A plastic fork holds the data box under an outdoor inverter. It slides on and off toward the front, and nothing but friction stops it from creeping out. We want a small pin that keeps it home and that a fitter can pull without tools.

Measure from the fork's front face, inward. The fork's plate is 3 mm thick with a 5.3 mm hole. Directly behind it the box has a blind bore 13 mm deep, 4.95 mm wide at its mouth and 4.72 mm at the bottom. Pin and fork move in the same direction. The fork carries the box, so the pin sees only vibration and an occasional tug. Rain, salt and -30 to 60 °C. Make 20,000 a year.

Since the fork slides along the pin, the pin cannot bolt it crosswise. It has to hold by its head in front and by friction behind.

The head is 11 × 7 mm and 1.5 mm thick, wider than the 5.3 mm hole in both directions. The shank is 4.5 mm thick, so it enters the tapered bore freely, and 13 mm long, which leaves 3 mm to the bottom.

The head alone cannot be pulled by hand with any certainty. It lies flat on the fork, and the 0.8 mm rounding of its edge leaves only 1.5 - 0.8 = 0.7 mm upright for the fingers. So a fin to pinch stands on its front, 2 mm thick, 8 mm wide and 8 mm high. The flat of the head is 11 - 2 × 0.8 = 9.4 mm long, which leaves 0.7 mm at each end of the fin for the 0.3 mm rounding at its root.

The friction comes from an O-ring of 3 × 1 mm in a groove 10 mm behind the head. The bore is 4.83 mm wide there and the groove's floor 3.2 mm. That leaves (4.83 - 3.2) / 2 = 0.81 mm for a 1 mm cord, a squeeze of about a fifth. A plain press fit would depend on the moulded bore's exact size.

Nylon is tough and does not rust, and moulding makes fin, head, shank and groove at once. Two flutes leave about 1.6 mm of plastic around them, so the shank's thick part does not sink as it cools.

The part in FreeCAD (millimetres):

```python
"""Lock pin. z = 0 is the fork's front face, under the head; the shank runs inward along -z."""

import math
import FreeCAD as App
import Part
from FreeCAD import Vector

SIDES = (-1, 1)
CORE_DRAFT = 1.5
RIB = 2
ROOT_R, TIGHT_R = 0.8, 0.5  # the head's rounding, the tip's chamfer and half the web between the flutes; how much thinner the shank is than LOCK_PIN_D
LOCK_PLAY = 0.3
LOCK_PIN_D = 5
LOCK_PIN_L = 13
LOCK_PIN_HEAD = (11, 7, 1.5)
PIN_FIN = (8, 2, 8)  # width, thickness and height of the fin that the fingers pinch
PIN_RING_Z = -10
PIN_GROOVE = (3.2, 1.4)
PIN_FLUTE = (7, 1.4)
TOL = 1e-4

SHANK_R = (LOCK_PIN_D - TIGHT_R) / 2


def slot(length, width, z=0):
    """Outline of a slot along x, centred on the z axis."""
    r = width / 2
    a = length / 2 - r
    return Part.Wire([
        Part.LineSegment(Vector(-a, -r, z), Vector(a, -r, z)).toShape(),
        Part.Arc(Vector(a, -r, z), Vector(a + r, 0, z), Vector(a, r, z)).toShape(),
        Part.LineSegment(Vector(a, r, z), Vector(-a, r, z)).toShape(),
        Part.Arc(Vector(-a, r, z), Vector(-a - r, 0, z), Vector(-a, -r, z)).toShape(),
    ])


def drafted(length, width, amount, angle):
    """Slot prism whose walls lean inward as they leave the sketch; outward if the angle is negative."""
    lean = 2 * amount * math.tan(math.radians(angle))
    return Part.makeLoft([slot(length, width), slot(length - lean, width - lean, amount)], True, True)


def inside_corner(edge):
    """Floor edges of the flutes, the root of the groove and the roots of head and fin."""
    centre = edge.CenterOfMass
    if abs(abs(centre.y) - ROOT_R) < TOL:
        return True
    if abs(centre.z - LOCK_PIN_HEAD[2]) < TOL and abs(edge.Vertexes[0].Y) < PIN_FIN[1]:  # the head's own edge lies further out
        return True
    if not isinstance(edge.Curve, Part.Circle):
        return False
    radius = edge.Curve.Radius
    return abs(radius - PIN_GROOVE[0] / 2) < TOL or (abs(radius - SHANK_R) < TOL and abs(centre.z) < TOL)


head = Part.Face(slot(*LOCK_PIN_HEAD[:2])).extrude(Vector(0, 0, LOCK_PIN_HEAD[2]))
head = head.makeFillet(ROOT_R, [e for e in head.Edges if e.CenterOfMass.z > LOCK_PIN_HEAD[2] - TOL])

fin = Part.Face(slot(*PIN_FIN[:2], LOCK_PIN_HEAD[2])).extrude(Vector(0, 0, PIN_FIN[2]))
fin = fin.makeFillet(LOCK_PLAY, [e for e in fin.Edges if e.CenterOfMass.z > LOCK_PIN_HEAD[2] + PIN_FIN[2] - TOL])

shank = Part.makeCylinder(SHANK_R, LOCK_PIN_L, Vector(0, 0, -LOCK_PIN_L))
shank = shank.makeChamfer(ROOT_R, [e for e in shank.Edges if e.CenterOfMass.z < -LOCK_PIN_L + TOL])

pin = head.fuse(fin).fuse(shank).removeSplitter()

ring_base = Vector(0, 0, PIN_RING_Z - PIN_GROOVE[1] / 2)
ring = Part.makeCylinder(LOCK_PIN_D / 2, PIN_GROOVE[1], ring_base)
ring = ring.cut(Part.makeCylinder(PIN_GROOVE[0] / 2, PIN_GROOVE[1], ring_base))
pin = pin.cut(ring)

flute = drafted(*PIN_FLUTE, RIB, -CORE_DRAFT)
for side in SIDES:
    turn = App.Rotation(Vector(0, 1, 0), 90) * App.Rotation(Vector(1, 0, 0), -side * 90)
    place = App.Placement(Vector(0, side * ROOT_R, -1 - PIN_FLUTE[0] / 2), turn)
    pin = pin.cut(flute.transformed(place.toMatrix()))
pin = pin.removeSplitter()

pin = pin.makeFillet(LOCK_PLAY, [e for e in pin.Edges if inside_corner(e)])

result = pin
Part.show(result)
```
